Each end of a magnet rotor gets a plate that closes the core and lets the rotor be balanced there.

- Shaft seat 45 mm, knurled and 0.05 mm over size for a press fit, with a key 14 mm wide standing 3.5 mm out of it. The key lies 3.75° off the middle of a pole and ends inside the plate's thickness: its round end reaches 1 mm in, and is about 7 mm wide there.
- Room along the shaft: 2 mm, between the core and a 50 mm collar at one end.
- The core has eight 12 mm holes on a 74 mm circle, one in the middle of each pole, to be filled with balancing putty.
- The core is two packs of the same sheets, each 27 mm long. The rear pack is turned over on the key, which sets its poles and holes 7.5° from the front pack's.
- The magnets lie between radii 53 and 57 mm. The plate must keep them from creeping out and must not short their field.
- The stator's bore is 116 mm.
- A finer correction is needed after the main one. Speed reaches 4,000 rpm.
- 12,000 a year.

A plate this close to the magnets' ends must not conduct their flux, which rules out plain steel. Stainless 304 is practically non-magnetic and can be stamped from 2 mm strip, with every hole punched in the same die.

At 112 mm across, the plate covers 3 mm of the magnets' 4 mm and stays 2 mm clear of the stator's bore. Eight 12 mm holes continue those in the core, so putty can be pressed in from either end, up to about 220 g mm in each pocket. Sixteen 5 mm holes on a 96 mm circle take the last trim, about 4 g mm each.

The keyway has the core's offset of 3.75°, so the holes line up when the keyways do. The plate at the end without a collar meets only the key's round tip, which leaves it over 7° of play either way, so pins through two of the 12 mm holes into the core must line it up while it is pressed on. Turned over, the same plate fits the other end.

The part in build123d (millimetres):

```python
"""Balancing plate."""

import math
from build123d import *

CORE_SEAT_D = 45
ROTOR_KEY = (14, 9, 56, 5.5, -64)
POLES = 8
CORE_HOLE, CORE_HOLE_CIRCLE = 12, 74
STAGGER = 7.5  # the keyway lies half of this off a pole, and the rear pack is turned over
CORE_KEYWAY_W, CORE_KEYWAY_DEPTH = ROTOR_KEY[0] + 0.05, 3.9
PLATE_D, PLATE_T = 112, 2
PLATE_HOLES, PLATE_HOLE, PLATE_HOLE_CIRCLE = 16, 5, 96


def turned(point, degrees):
    """The point (x, y, ...) turned about z; what follows x and y stays."""
    c, s = math.cos(math.radians(degrees)), math.sin(math.radians(degrees))
    return (point[0] * c - point[1] * s, point[0] * s + point[1] * c, *point[2:])


def polar(radius, degrees):
    return turned((radius, 0), degrees)


def outline(corners, z=0):
    """A face at height z through corners (x, y) or (x, y, radius)."""
    points = [c[:2] for c in corners]
    clockwise = sum(a[0] * b[1] - a[1] * b[0] for a, b in zip(points, points[1:] + points[:1])) < 0
    with BuildSketch() as flat:
        Polygon(*(points[::-1] if clockwise else points), align=None)
        for radius in sorted({c[2] for c in corners if len(c) > 2}):
            spots = [c[:2] for c in corners if c[2:] == (radius,)]
            fillet([v for v in flat.vertices() if any(math.dist((v.X, v.Y), s) < 1e-4 for s in spots)], radius)
    return flat.sketch.face().moved(Pos(0, 0, z))


def bar(start, end, width, radius):
    """The corners of a rib or boss that lies along x."""
    return [(start, -width / 2, radius), (end, -width / 2, radius), (end, width / 2, radius), (start, width / 2, radius)]


def ring(bore, outside, height):
    with BuildPart() as part:
        with BuildSketch():
            Circle(outside / 2)
            Circle(bore / 2, mode=Mode.SUBTRACT)
        extrude(amount=height)
    return part.part


def keyway_corners(radius):
    """The keyway in the bore of the rotor's sheets and plates."""
    return [turned(c, 90 + STAGGER / 2) for c in bar(CORE_SEAT_D / 2 - 4, CORE_SEAT_D / 2 + CORE_KEYWAY_DEPTH, CORE_KEYWAY_W, radius)]


CORE_HOLES = [polar(CORE_HOLE_CIRCLE / 2, 360 / POLES * k) for k in range(POLES)]
TRIM_HOLES = [polar(PLATE_HOLE_CIRCLE / 2, 360 / PLATE_HOLES * (k + 0.5)) for k in range(PLATE_HOLES)]

with BuildPart() as plate:
    add(ring(CORE_SEAT_D, PLATE_D, PLATE_T))
    extrude(outline(keyway_corners(PLATE_T / 2)), PLATE_T, mode=Mode.SUBTRACT)
    with Locations(*CORE_HOLES):  # they open the pack's holes as pockets for balancing putty, 220 g mm each
        Hole(CORE_HOLE / 2)
    with Locations(*TRIM_HOLES):  # for the last trim, 4 g mm each
        Hole(PLATE_HOLE / 2)

result = plate.part
```
